A surgeon's assistant clicks an instrument onto a surgical arm and frees it with one finger. This slide does the catching. The datum is the middle of its pocket's floor, midway between two studs.

- Pocket in a laminate plate: from −30 to +31 mm long, 10 mm wide, 11 mm deep, closed behind by an earthed metal plate.
- Finger opening: 6 mm wide, through the plate's edge at −35 mm.
- Studs at ±17 mm on the instrument: 3 mm neck, 6 mm head with a tapered nose. The head's underside slopes at 8° and is 2.65 mm above the floor at its rim.
- Spring: 5 mm outside, between the slide and the pocket's +31 mm end, 8 N shut and 12 N pressed.
- Pull on the instrument: 65 N.
- The instrument must stay insulated from earth.
- Ten a year.

The slide touches both the instrument's studs and the earthed plate behind, so it must insulate. Acetal does, and it slides dry in the laminate. At this volume it is milled.

Two 7.5 mm holes pass the 6 mm heads when the button is pressed 2 mm. Released, the holes' edges move 1.1 mm under the heads. The lip there is 2.5 mm thick and meets the 8° slope, so the spring draws the instrument tight. Another 0.4 mm of travel remains before the neck, to take up wear. Behind the lip a slot 7.5 mm wide gives the heads room, with 1.2 mm walls beside it.

The body is 9.9 mm wide and 10.9 mm thick, which leaves 0.1 mm of play each way in the pocket. Its button is 5.8 mm wide and stands 5 mm out of the plate's edge. A 5.2 mm bore, 7 mm deep, holds the spring in line.

The part in FreeCAD (millimetres):

```python
"""Latch slide. Shut, with its front on the pocket's floor at z = 0 and x = 0 midway between the studs; up from that floor is -Z. The edge of each hole wedges under a stud's head, and has 0.4 of travel left to take up play."""

import FreeCAD as App
import Part
from FreeCAD import Vector

PLATE_N, PLATE_T = 23, 14  # from the tool's axis back to the floor of the instrument's seat, sunk 1 into the plate's front, as LATCH_N is to the pocket's floor; the plate's thickness behind that seat
TOOL_W = 70
STUD_X = 17
STUD_H = 92
STUD_HEAD = 6
LATCH_W, LATCH_N, LATCH_LIP, LATCH_HOLE, LATCH_CATCH, LATCH_TRAVEL = 10, 26, 2.5, 7.5, 1.1, 2
LATCH_ENDS, LATCH_BUTTON, LATCH_BORE = (-30, 31), (6, 5), (5.2, 7)  # of its pocket; the button's width and height; the spring's hole


def both_sides(points):
    return [(side * x, y) for x, y in points for side in (1, -1)]


def rounded_bar(x0, x1, width, radius):
    """A bar from x0 to x1, as thick as the slide, with its upright edges rounded."""
    bar = Part.makeBox(x1 - x0, width, LATCH_T, Vector(x0, -width / 2, -LATCH_T))
    return bar.makeFillet(radius, [e for e in bar.Edges if e.BoundBox.ZLength > LATCH_T / 2])


def slot(x0, x1, width, z, depth):
    """A round-ended slot from z down, with the centres of its ends at x0 and x1."""
    r = width / 2
    a, b = Vector(x0, -r, z), Vector(x1, -r, z)
    c, d = Vector(x1, r, z), Vector(x0, r, z)
    outline = Part.Wire([
        Part.LineSegment(a, b).toShape(),
        Part.Arc(b, Vector(x1 + r, 0, z), c).toShape(),
        Part.LineSegment(c, d).toShape(),
        Part.Arc(d, Vector(x0 - r, 0, z), a).toShape(),
    ])
    return Part.Face(outline).extrude(Vector(0, 0, -depth))


PLATE_BACK = PLATE_N + PLATE_T
STUDS = both_sides([(STUD_X, STUD_H)])
LATCH_T, LATCH_PLAY = PLATE_BACK - LATCH_N - 0.1, 0.1
LATCH_OFFSET = LATCH_HOLE / 2 - STUD_HEAD / 2 + LATCH_CATCH  # of its holes from the studs, when it is shut
LATCH_END = LATCH_ENDS[1] - LATCH_TRAVEL

tail, button = LATCH_ENDS[0] + 0.4, -TOOL_W / 2 - LATCH_BUTTON[1]
slide = rounded_bar(tail, LATCH_END, LATCH_W - LATCH_PLAY, 2.6)
slide = slide.fuse(rounded_bar(button, 0, LATCH_BUTTON[0] - 2 * LATCH_PLAY, 1.5)).removeSplitter()
for x, _ in STUDS:
    slide = slide.cut(Part.makeCylinder(LATCH_HOLE / 2, LATCH_T, Vector(x - LATCH_OFFSET, 0, -LATCH_T)))
slide = slide.cut(slot(-STUD_X - LATCH_OFFSET, STUD_X + LATCH_TRAVEL - LATCH_OFFSET, LATCH_HOLE, -LATCH_LIP, LATCH_T))
bore_d, bore_depth = LATCH_BORE
slide = slide.cut(Part.makeCylinder(bore_d / 2, bore_depth + 1, Vector(LATCH_END - bore_depth, 0, -LATCH_T / 2), Vector(1, 0, 0)))

result = slide.removeSplitter()
Part.show(result)
```
